A keyboard shelf hangs on the front of a machine's pillar, and this bracket carries it. Measure x from the pillar's left edge, z from the floor, and outward from its face.

The shelf is a steel plate, 4 mm thick, from x = 5 to 435 and reaching 230 mm out, with its underside at z = 990. The pillar is 275 wide and has four M4 fixing points, at x = 43 and 247, z = 940 and 969. Between them sits a USB hub with a bezel of 136 x 50 mm, centred on x = 145, z = 941. Its sockets must stay free from the front.

Besides keyboard and mouse, expect a hand resting with 50 N on the shelf's far right front corner. Knees come close below. One on each side of the machine, 300 a year.

The shelf reaches well past the pillar on the right, so the bracket uses nearly the pillar's full width: two arms, 250 mm apart over all, bent forward from one back plate. It is 4 mm steel, laser cut, and the shelf is welded on top.

The hand's 50 N at the corner puts 50 x 413/246 = 84 N on the right arm. The arms reach 170 mm out. At their 10 mm high tips the load still acts 60 mm further out: 84 x 60/66.7 = 76 MPa, even without the shelf's help. Toward the pillar the arms deepen to 76 mm, and the slope leaves room for knees.

The back plate is open from below around the USB hub, with 3 mm to spare at the sides and above. A 21 mm strip over it joins the two halves.

The part in CadQuery (millimetres):

```python
"""Shelf support. x runs from the machine's middle, z from the floor: the pillar's left edge is at x = 515, its face at y = -840, and outward is -y."""

import cadquery as cq

M4_CLEARANCE = 4.5
HALF_DEPTH = 840
SHELF_Z = 990
SHELF_T = 4
SUPPORT_X = (535, 785)
SUPPORT_LOW = 914
SHELF_SCREW_X, SHELF_SCREW_Z, USB, USB_AT = (558, 762), (940, 969), (136, 50, 20), (660, 941)

y, t, (left, right) = -HALF_DEPTH, SHELF_T, SUPPORT_X
middle, width, height, depth = (left + right) / 2, right - left, SHELF_Z - SUPPORT_LOW, 170

# A channel of bent sheet, open to the front
inside = (
    cq.Workplane("XY", origin=(middle, y - t, SUPPORT_LOW))
    .box(width - 2 * t, depth, height, centered=(True, False, False))
    .translate((0, -depth, 0))
    .edges("|Z and >Y")
    .fillet(t)
)
channel = (
    cq.Workplane("XY", origin=(middle, y - depth, SUPPORT_LOW))
    .box(width, depth, height, centered=(True, False, False))
    .edges("|Z and >Y")
    .fillet(2 * t)
    .cut(inside)
)

# The side view of the arms
side = (
    cq.Workplane("YZ", origin=(left, 0, 0))
    .polyline([
        (y, SUPPORT_LOW),
        (y - 30, SUPPORT_LOW),
        (y - 56, SHELF_Z - 36),
        (y - depth, SHELF_Z - 10),
        (y - depth, SHELF_Z),
        (y, SHELF_Z),
    ])
    .close()
    .extrude(width)
)
for corner_y, corner_z, r in (
    (y - 30, SUPPORT_LOW, 4),
    (y - 56, SHELF_Z - 36, 10),
    (y - depth, SHELF_Z - 10, 3),
):
    side = side.edges(cq.selectors.NearestToPointSelector((middle, corner_y, corner_z))).fillet(r)

# The opening for the USB sockets, and the screw holes
low, high = SUPPORT_LOW - 10, USB_AT[1] + USB[1] / 2 + 3
opening = (
    cq.Workplane("XZ", origin=(USB_AT[0], y, (low + high) / 2))
    .rect(USB[0] + 6, high - low)
    .extrude(t)
    .edges("|Y")
    .fillet(3)
)
screw_holes = (
    cq.Workplane("XZ", origin=(0, y, 0))
    .pushPoints([(x, z) for x in SHELF_SCREW_X for z in SHELF_SCREW_Z])
    .circle(M4_CLEARANCE / 2)
    .extrude(t)
)

result = channel.intersect(side).cut(opening).cut(screw_holes)
```
